This is the iron under the magnets of a servo motor's rotor. Three cores sit in a row on one shaft, 15,000 a year.

- Magnets: eight shells to a core, 24 mm long, 29 mm inside and 34 mm outside diameter, bonded on. Neighbouring shells leave a parallel gap of 3.6 mm. They must sit at an even pitch without a jig.
- Shaft: a ground seat of 12 mm with one straight key, 3 mm wide, whose top is 7.2 mm from the axis. Retaining compound fills the play.
- To suppress detents, the poles of the three cores must stand at -5°, 0° and +5° to the key. I want one part number for all three.

Peak torque is 2.4 N m for the three together, at up to 4,350 rpm. The core carries the magnets' flux, which hardly changes as the rotor turns.

With nearly steady flux the core needn't be laminated. Pressed and sintered iron gives ribs and keyways in one stroke, true to each other, and only the bore is ground.

The core is as long as its magnets, 24 mm, and its seats are 29 mm across. Between them stand eight ribs 0.6 mm high and 3.5 mm wide. They fill the 3.6 mm gaps with 0.05 mm on each side and so pitch the magnets.

One part serves all three positions through three keyways. At -5°, 0° and +5° they would run into each other, so I move the outer two by three poles, to -130° and +130°. A pole is 45°, so the offset of 5° remains.

The bore is 12.05 mm and the keyways 3.05 mm wide, which leaves a film for the compound. Each core passes 0.8 N m: 133 N at the key, about 6 MPa on its flank. Both ends of the bore have a lead-in.

CAD program (CadQuery, mm):

```python
"""Rotor core. Pressed from iron powder in one piece, so that ribs and keyways stand true to each other. The ribs between the poles place the magnets"""

import math
import cadquery as cq

LEAD_IN = 0.4
POLES = 8
POLE_ANGLE = 360 / POLES
MAGNET_L = 24  # and the length of each of the three cores
SKEW = 5  # from core to core: a third of the 15 degrees between two detents
KEYWAY_ANGLES = (SKEW - 3 * POLE_ANGLE, 0, 3 * POLE_ANGLE - SKEW)  # in every core; each takes the key in another one
CORE_D = 29
CORE_SEAT_D = 12
MAGNET_GAP = 3.6
CORE_RIB_H = 0.6
CORE_LAND = 0.15  # the flat at the foot of the bore's lead-in
CORE_PLAY = 0.05
CORE_KEY = dict(w=3, hub=1.4)  # DIN 6885 section 3 x 3, with its depth in the core


def polar(radius, angle):
    return radius * math.cos(math.radians(angle)), radius * math.sin(math.radians(angle))


def turned(point, angle):
    x, y = polar(1, angle)
    return point[0] * x - point[1] * y, point[0] * y + point[1] * x


def rounded(corners, height):
    """A prism through corners (x, y, radius)."""
    body = cq.Workplane("XY").polyline([c[:2] for c in corners]).close().extrude(height)
    for radius in sorted({c[2] for c in corners}, reverse=True):
        edges = [
            body.edges(cq.selectors.NearestToPointSelector((x, y, height / 2))).val()
            for x, y, r in corners
            if r == radius
        ]
        body = body.newObject(edges).fillet(radius)
    return body


def spun(profile):
    """A solid of revolution through points (radius, z)."""
    return cq.Workplane("XZ").polyline(profile).close().revolve(360, (0, 0, 0), (0, 1, 0))


def core_keyways():
    """The corners of each keyway, from inside the bore."""
    half, top = (CORE_KEY["w"] + CORE_PLAY) / 2, CORE_SEAT_D / 2 + CORE_KEY["hub"]
    corners = [(CORE_SEAT_D / 2 - 1, -half), (top, -half), (top, half), (CORE_SEAT_D / 2 - 1, half)]
    return [[(*turned(c, a), 0.25) for c in corners] for a in KEYWAY_ANGLES]


def core_corners():
    """The core's outline: a round seat for each magnet, and a rib between two seats."""
    margin, rib = 9, MAGNET_GAP / 2 - 0.05  # the angle from a rib's middle to the seat, half the rib's width
    foot = (CORE_D / 2 - rib * math.sin(math.radians(margin))) / math.cos(math.radians(margin))
    top = CORE_D / 2 + CORE_RIB_H
    ribbed = [(*turned(p, POLE_ANGLE / 2), 0.25) for p in ((foot, -rib), (top, -rib), (top, rib), (foot, rib))]
    pole = [(CORE_D / 2 / math.cos(math.radians(POLE_ANGLE / 2 - margin)), 0, CORE_D / 2), *ribbed]
    return [(*turned(c, k * POLE_ANGLE), c[2]) for k in range(POLES) for c in pole]


bore = (CORE_SEAT_D + CORE_PLAY) / 2
foot = bore + CORE_LAND
core = rounded(core_corners(), MAGNET_L).cut(cq.Workplane("XY").circle(bore).extrude(MAGNET_L))
for keyway in core_keyways():
    core = core.cut(rounded(keyway, MAGNET_L))

lead_in = spun([(0, 0), (foot + LEAD_IN, 0), (foot, LEAD_IN), (0, LEAD_IN)])
core = core.cut(lead_in).cut(lead_in.mirror("XY").translate((0, 0, MAGNET_L)))

result = core
```
